Needed: 6,000 a year, two per motor, the same piece for both ends of the stator.
- It keeps the end turns of 12 tooth coils off the iron and in their place while a needle winds them.
- Stator end, from the axis: outside 90, bore 46, twelve teeth 6.5 wide, slots from radius 25 to 40 with 2.4 mouths.
- Three holes of 2.5 at radius 41.8, at 90, 210 and 330°.
- Film slot liners stand 3 mm out of the iron; the wire must not bend over their edges.
- Coils lie between radius 26.6 and 38.3, and build up by 5.9 at the outside.
- A 45 mm rotor passes through the bore.
- At one end the housing's bore narrows to 88 right behind the stator, and the insulator stands inside it.
- Winding tension, then varnish; 130 °C; 560 V DC.

At 6,000 a year a two-plate mould pays, and PBT-GF30 V0 is stiff enough to take the wire's pull. The part draws straight off, with 1° on its guards.

A plate 1.5 thick copies the toothed face, 86 outside and 47 in the bore. On each tooth stands a saddle 2.7 high with a rounded crown. Its top is 4.2 above the iron, 1.2 beyond the liner's end, so the wire turns over plastic and not over the film's edge. The saddles are cored from below, which leaves 1.5 walls.

Guards 8.5 high hold the turns: a ring at radius 41.8 outside, and twelve tabs 7 wide next to the bore. Their crest, 10 above the iron, is about level with the full coil.

Three pegs of 2.3 drop into the stator's holes. The pattern is symmetrical about the hole at 90°, so one moulding fits either end.

The model, in CadQuery:

```python
"""End insulator."""

import math
import cadquery as cq

DRAFT = 1  # degrees, on the guards and in the saddles' hollows
SLOTS, TOOTH_W = 12, 6.5
SLOT_FRONT, SLOT_BACK, SLOT_MOUTH, SLOT_R = 25, 40, 2.4, 0.8
PIN_AT = 41.8
PIN_ANGLE = 90
LINER_PROUD = 3
INSULATOR_D, INSULATOR_BORE, INSULATOR_T = 86, 47, 1.5
SADDLE_R, GUARD_H, GUARD_T, GUARD_W = 1.2, 8.5, 1.3, 7
SADDLE_H = LINER_PROUD - INSULATOR_T + SADDLE_R  # the wire bends beyond the liner's end
PEG_D, PEG_L = 2.3, 2
COIL_FROM = 26.6
COIL_TO = 38.3


def tan(degrees):
    return math.tan(math.radians(degrees))


def turned(*profile):
    """A solid of revolution from (diameter, z) points."""
    points = [(d / 2, z) for d, z in profile]
    return cq.Workplane("XZ").polyline(points).close().revolve(360, (0, 0, 0), (0, 1, 0))


def mirrored(places):
    return [(x, -y) for x, y in places]


def slot_flank(u):
    """Half the width of a slot at that distance from the axis."""
    return u * tan(180 / SLOTS) - TOOTH_W / 2 / math.cos(math.pi / SLOTS)


def slot_corners():
    """One slot about the X axis, between two teeth with parallel flanks."""
    half = [(u, slot_flank(u)) for u in (SLOT_FRONT, SLOT_BACK)]
    return [*mirrored(half), *half[::-1]]


def toothed_ring(outside, bore, thickness):
    slot = (
        cq.Workplane("XY")
        .polyline(slot_corners())
        .close()
        .extrude(thickness)
        .edges("|Z")
        .fillet(SLOT_R)
        .val()
    )
    slots = (
        cq.Workplane("XY")
        .polarArray(0, 180 / SLOTS, 360, SLOTS)
        .eachpoint(lambda loc: slot.moved(loc))
    )
    mouths = (
        cq.Workplane("XY")
        .polarArray(SLOT_FRONT, 180 / SLOTS, 360, SLOTS)
        .rect(SLOT_FRONT / 4, SLOT_MOUTH)
        .extrude(thickness)
    )
    ring = cq.Workplane("XY").circle(outside / 2).circle(bore / 2).extrude(thickness)
    return ring.cut(slots).cut(mouths)


def saddle_hollows():
    """The saddles are cored out from below."""
    outline = (
        cq.Sketch()
        .rect(COIL_TO - COIL_FROM - 2 * INSULATOR_T, TOOTH_W - 2 * INSULATOR_T)
        .vertices()
        .fillet(SLOT_R)
    )
    hollow = cq.Workplane("XY").placeSketch(outline).extrude(SADDLE_H, taper=DRAFT).val()
    return (
        cq.Workplane("XY")
        .polarArray((COIL_FROM + COIL_TO) / 2, 0, 360, SLOTS)
        .eachpoint(lambda loc: hollow.moved(loc))
    )


lean = GUARD_H * tan(DRAFT)
inner, outer, crest = 2 * PIN_AT - GUARD_T, 2 * PIN_AT + GUARD_T, INSULATOR_T + GUARD_H
outer_guard = turned(
    (inner, INSULATOR_T), (outer, INSULATOR_T), (outer - 2 * lean, crest), (inner + 2 * lean, crest)
)

# inner guards, which keep the turns out of the bore
inner_guards = (
    cq.Workplane("XY", origin=(0, 0, INSULATOR_T))
    .polarArray((INSULATOR_BORE + GUARD_T) / 2, 0, 360, SLOTS)
    .rect(GUARD_T, GUARD_W)
    .extrude(GUARD_H, taper=DRAFT)
)

# the wire bends over it
saddle = (
    cq.Workplane("XY")
    .box(COIL_TO - COIL_FROM, TOOTH_W, SADDLE_H, centered=(False, True, False))
    .edges(">Z and |X")
    .fillet(SADDLE_R - 0.1)
    .translate((COIL_FROM, 0, INSULATOR_T))
    .val()
)
saddles = (
    cq.Workplane("XY")
    .polarArray(0, 0, 360, SLOTS)
    .eachpoint(lambda loc: saddle.moved(loc))
)

pegs = (
    cq.Workplane("XY")
    .polarArray(PIN_AT, PIN_ANGLE, 360, 3)
    .circle(PEG_D / 2)
    .extrude(-PEG_L)
)

result = (
    toothed_ring(INSULATOR_D, INSULATOR_BORE, INSULATOR_T)
    .union(outer_guard)
    .union(inner_guards)
    .union(saddles)
    .cut(saddle_hollows())
    .union(pegs)
)
```
